This seal keeps spray and short dips out of a survey boat's cabin when the deck hatch is shut.

- It is bonded on a flat rim 16 mm wide, round an opening of 622 x 378 mm with 12 mm corner radii.
- The lid closes flat above it. The gap from rim to lid is 7 mm beside the latches and up to 9 mm where lid and deck give most.
- Two latches at the aft edge and two hinges forward hold the lid. Together the latches pull only about 140 N, and the lid is pressed down by hand as they turn.
- It must seal all the way round, corners included, after months shut in the sun.
- Sea water, 35 °C air. 40 a year.

With so little closing force over some 2 m of seal, the material must be very soft and the strip narrow. I use closed-cell EPDM sponge of the softest grade, 7 mm wide; it stands sun and sea water.

The height follows from the uneven gap. At 12 mm free height the sponge is squeezed by 5 / 12 = 42 % beside the latches and still by 3 / 12 = 25 % where the gap opens to 9 mm. An 8 mm strip would not touch the lid there at all.

Those figures are for a new ring. Sponge that lies squeezed and hot for months takes a lasting set, which can reach half its squeeze or more. At half, 1.5 of the 3 mm are left where the gap is 9 mm: the ring still touches, but presses more lightly. Shut a slip of paper under the lid at several places round the ring each season, and renew the ring when the slip pulls out freely anywhere.

It is cut by laser from sheet as one closed ring, so there is no butt joint to leak and no strip to stretch round the corners. The sheet must be free of neoprene, which is often blended into EPDM sponge: under the laser it gives off hydrogen chloride, which is toxic and corrodes the machine. The ring measures 645 x 401 mm outside and lies in the middle of the rim, with 4.5 mm bare on each side for the sponge to bulge into.

The part in build123d (millimetres):

```python
"""Hatch gasket."""

from build123d import *

OPENING_L = 622
OPENING_W = 378
OPENING_R = 12
COAMING_W = 16
SEAL_W, SEAL_T = 7, 12  # soft sponge: 7 mm high beside the latches and 9 mm where lid and deck give most


def holes(points, d, z0, z1):
    """Round holes along Z in the piece that is being built."""
    for x, y in points:
        add(Solid.make_cylinder(d / 2, z1 - z0, Plane((x, y, z0))), mode=Mode.SUBTRACT)


def flat_ring(outer, inner, thickness, bolts=(), d=5.5):
    with BuildPart() as ring:
        with BuildSketch():
            RectangleRounded(*outer)
            if inner:
                RectangleRounded(*inner, mode=Mode.SUBTRACT)
        extrude(amount=thickness)
        holes(bolts, d, 0, thickness)
    return ring.part


inner = (COAMING_W - SEAL_W) / 2
outer = (COAMING_W + SEAL_W) / 2
thickness = SEAL_T

result = flat_ring(*[(OPENING_L + 2 * grow, OPENING_W + 2 * grow, OPENING_R + grow) for grow in (outer, inner)], thickness)
```
